This part joins a driven gear to a road wheel and turns with both on a fixed axle. Distances run outward from its inner end.

1. Tapered roller bearings: 95 mm outside and 23 mm wide at the inner end; 80 mm and 20 mm at the outer end. The bearings' outer faces are 131 mm apart.
2. The gear centres on 160 mm over the first 3 mm. Six M12 screws on a 125 mm circle hold it.
3. A seal lip for 160 mm runs between 7 and 19 mm.
4. The wheel centres on 160 mm over the last 8 mm. Five M16 screws on a 125 mm circle hold it.
5. The wheel carries 13.4 kN at 100 mm, and the torque peaks at 1540 N m.
6. The load turns relative to the cups, so they must not creep.

240 a year are needed.

Gear, seal and wheel all ask for 160 mm, so the outside is one plain cylinder, 131 mm long. It can be ground in one pass, and everything on it runs true to everything else.

The cup seats are 0.04 mm under the cups' size, because a loose cup would creep under the turning load. Behind them the bore narrows to 84 and 72 mm, which leaves shoulders of about 5.5 and 4 mm for the cups to seat on.

At its peak the torque is 24.6 kN on the screw circle, or 4.1 kN for each gear screw and 4.9 kN for each wheel screw. The threads are blind, 28 and 36 mm deep, so grease can't leak through them. Between the M12 holes and the inner cup 9 mm of steel remain.

C45 is strong enough for these threads and grinds well. The hub is turned from hollow bar, which saves boring out the middle, then tapped, hardened under the seal and ground.

The hardening is a must: C45 as it comes, at about 200 HB, is too soft for a seal outdoors, and grit under the lip would wear a groove. So the outside is induction-hardened to 55 HRC, about 1 mm deep, from 5 to 21 mm, which is 2 mm more than the lip's track at each side. Outside and cup seats are ground after that, because the heat moves them a little.

The seal is pushed on over the outer end, where the 0.8 mm chamfer is too short for its lip; a lip of this size needs about 3.5 mm a side. So long a chamfer would use up most of the wheel's 8 mm seat, so the seal goes on over a tapered fitting sleeve, 153 mm wide at its nose, whose thin edge laps over the chamfer. The sleeve is a tool that comes off again, and one serves every hub.

The part in OpenSCAD (millimetres):

```openscad
// Hub.

$fn = 96;

SLIP = 0.05;
TIGHT = 0.04;
LEAD = 0.8;
WHEEL_PCD = 125;
WHEEL_BOLTS = 5;  // M16
HUB_L = 131;
GEAR_BOLTS = 6;
HUB_D = 160;  // induction-hardened to 55 HRC from z = 5 to 21, under the seal, then ground
INNER_BEARING = [60, 95, 23];
OUTER_BEARING = [50, 80, 20];
eps = 0.01;

function cup_seat(bearing, tight = TIGHT) = [bearing[1] - tight, bearing[2]];

// Rows of steps [diameter, length], from z = 0 up
HUB_OUTSIDE = [[HUB_D - SLIP, HUB_L]];
HUB_BORE = [cup_seat(INNER_BEARING), [84, 62], [72, 26], cup_seat(OUTER_BEARING)];

function start(steps, k) = k == 0 ? 0 : start(steps, k - 1) + steps[k - 1][1];

// Chamfer of step k at its end towards step j
function chamfer(steps, k, j, side, lead) =
    j < 0 || j >= len(steps) ? lead : min(lead, side * (steps[k][0] - steps[j][0]) / 2);

// Points [r, z] along a row of steps, with each outer corner chamfered. side is 1 outside and -1 in a bore.
function step_line(steps, side, lead) = [
    for (k = [0 : len(steps) - 1])
        let (
            r = steps[k][0] / 2,
            z = start(steps, k),
            end = z + steps[k][1],
            before = chamfer(steps, k, k - 1, side, lead),
            after = chamfer(steps, k, k + 1, side, lead)
        )
        each concat(
            before > 0 ? [[r - side * before, z], [r, z + before]] : [[r, z]],
            after > 0 ? [[r, end - after], [r - side * after, end]] : [[r, end]]
        )
];

function reversed(points) = [for (i = [len(points) - 1 : -1 : 0]) points[i]];

// A turned piece with a through bore
module turned(outside, bore, lead = LEAD) {
    rotate_extrude($fn = 192)
        polygon(concat(step_line(outside, 1, lead), reversed(step_line(bore, -1, lead))));
}

module circle_of(diameter, count, first = 0) {
    for (k = [0 : count - 1])
        rotate(first + 360 * k / count)
            translate([diameter / 2, 0, 0])
                children();
}

difference() {
    turned(HUB_OUTSIDE, HUB_BORE);

    // Wheel screws, from the top
    circle_of(WHEEL_PCD, WHEEL_BOLTS, 10 + 180 / WHEEL_BOLTS)
        translate([0, 0, HUB_L - 36])
            cylinder(d = 16, h = 36 + eps);

    // Gear screws, from the underside
    circle_of(WHEEL_PCD, GEAR_BOLTS)
        translate([0, 0, -eps])
            cylinder(d = 12, h = 28 + eps);
}
```
